- Connects a small gearmotor to the spool of an oil valve in a prosthetic knee, one for each of two valves: 2,000 a year.
- Datum: the valve block's lower face; z up, on the valve's axis.
- Spool: 2.9 mm stem with a tang 1.5 mm thick, from z = -4 to -1.5. Halfway through its travel, the tang's width points at the stop pin.
- Motor: 3 mm shaft with a tang 2 mm thick, from z = -8 down to -10.8.
- The two axes may be slightly out of line. The spool has 0.01 mm of play and must not be pushed sideways.
- Travel is 90°, ended both ways by a fixed 1.5 mm pin, 4.9 mm off the axis.
- A return spring of 6.4 mm inside diameter surrounds the coupling and hooks into the motor end.
- Room: a pocket of 9.5 mm diameter.
- Torque: 0.06 N m at most. Clean and dry.
- Thrust: the oil presses the spool down onto the coupling, and the coupling onto the motor's shaft, with 8 N at most. The motor's ball bearings take it. The spool has 0.3 mm of room to rise.

Any side force would jam a spool with 0.01 mm of play. So the coupling floats: it has one slot for each tang, at right angles to each other, and passes torque and the spool's thrust, but doesn't force the spool onto the motor's axis. The tangs' ends rest on the floors of the slots, which carry the thrust. Each slot is 0.06 mm wider than its tang. On the spool's tang, 2.5 mm wide, that is 0.06 / 2.5 rad, or 1.4° of play each way, so the spool lags by 2.8° when it reverses.

The body is 5.2 mm across, clear inside the spring, and 9.1 mm long, with 4 mm of metal between the slots. At the motor end it widens to a 9.2 mm flange, 1.5 mm thick, which just fits the pocket. A flat on this flange, 2.7 mm from the axis, meets the pin at 45° to either side. One flat thus gives both ends of the 90° travel, and the motor finds its zero there.

The torque is small, so I choose stainless 303 because it cuts freely. The part is turned, then slots and flat are milled.

CAD program (FreeCAD, mm):

```python
"""Valve coupling."""

import math
import FreeCAD as App
import Part
from FreeCAD import Vector

MOTOR_NOSE_L = 3
MOTOR_SHAFT_L = 3.5
MOTOR_TANG = 2
VALVE_TURN = 90
SPOOL_BOTTOM = -4
SPOOL_TANG = 1.5
TANG_L = 2.5
COUPLING_D, COUPLING_TOP, COUPLING_FLANGE, COUPLING_FLANGE_ZS, SLOT_PLAY = 5.2, -1.5, 9.2, (-10.6, -9.1), 0.06
KEEPER_D = 1.5
CLOCK_Y = -4.9
PLATE_T = 14.5


def half_section(outside):
    """The half section of a turned piece: the list runs upward as radius and height."""
    points = [(0, outside[0][1]), *outside, (0, outside[-1][1])]
    points = [Vector(r, 0, z) for r, z in points]
    return Part.Face(Part.makePolygon(points + points[:1]))


SPOOL_HOME = -VALVE_TURN / 2  # the coupling stands so far off its middle when the ports are open
COUPLING_FLAT = CLOCK_Y * math.cos(math.radians(SPOOL_HOME)) + KEEPER_D / 2
COUPLING_OUTSIDE = [*((COUPLING_FLANGE / 2, z) for z in COUPLING_FLANGE_ZS), (COUPLING_D / 2, COUPLING_FLANGE_ZS[1]), (COUPLING_D / 2, COUPLING_TOP - 0.3), (COUPLING_D / 2 - 0.3, COUPLING_TOP)]
MOTOR_TIP = MOTOR_NOSE_L + MOTOR_SHAFT_L - PLATE_T

coupling = half_section(COUPLING_OUTSIDE).revolve(Vector(0, 0, 0), Vector(0, 0, 1), 360)

spool_w = SPOOL_TANG + SLOT_PLAY
spool_slot = Part.makeBox(spool_w, COUPLING_FLANGE, 2 * TANG_L,
                          Vector(-spool_w / 2, -COUPLING_FLANGE / 2, SPOOL_BOTTOM))
motor_w = MOTOR_TANG + SLOT_PLAY
motor_slot = Part.makeBox(2 * COUPLING_FLANGE, motor_w, 2 * TANG_L,
                          Vector(-COUPLING_FLANGE, -motor_w / 2, MOTOR_TIP - 2 * TANG_L))
flat = Part.makeBox(COUPLING_FLANGE, COUPLING_FLANGE, PLATE_T,
                    Vector(-COUPLING_FLANGE / 2, COUPLING_FLAT - COUPLING_FLANGE, COUPLING_TOP - PLATE_T))

coupling = coupling.cut(spool_slot).cut(motor_slot).cut(flat).removeSplitter()

result = coupling
Part.show(result)
```
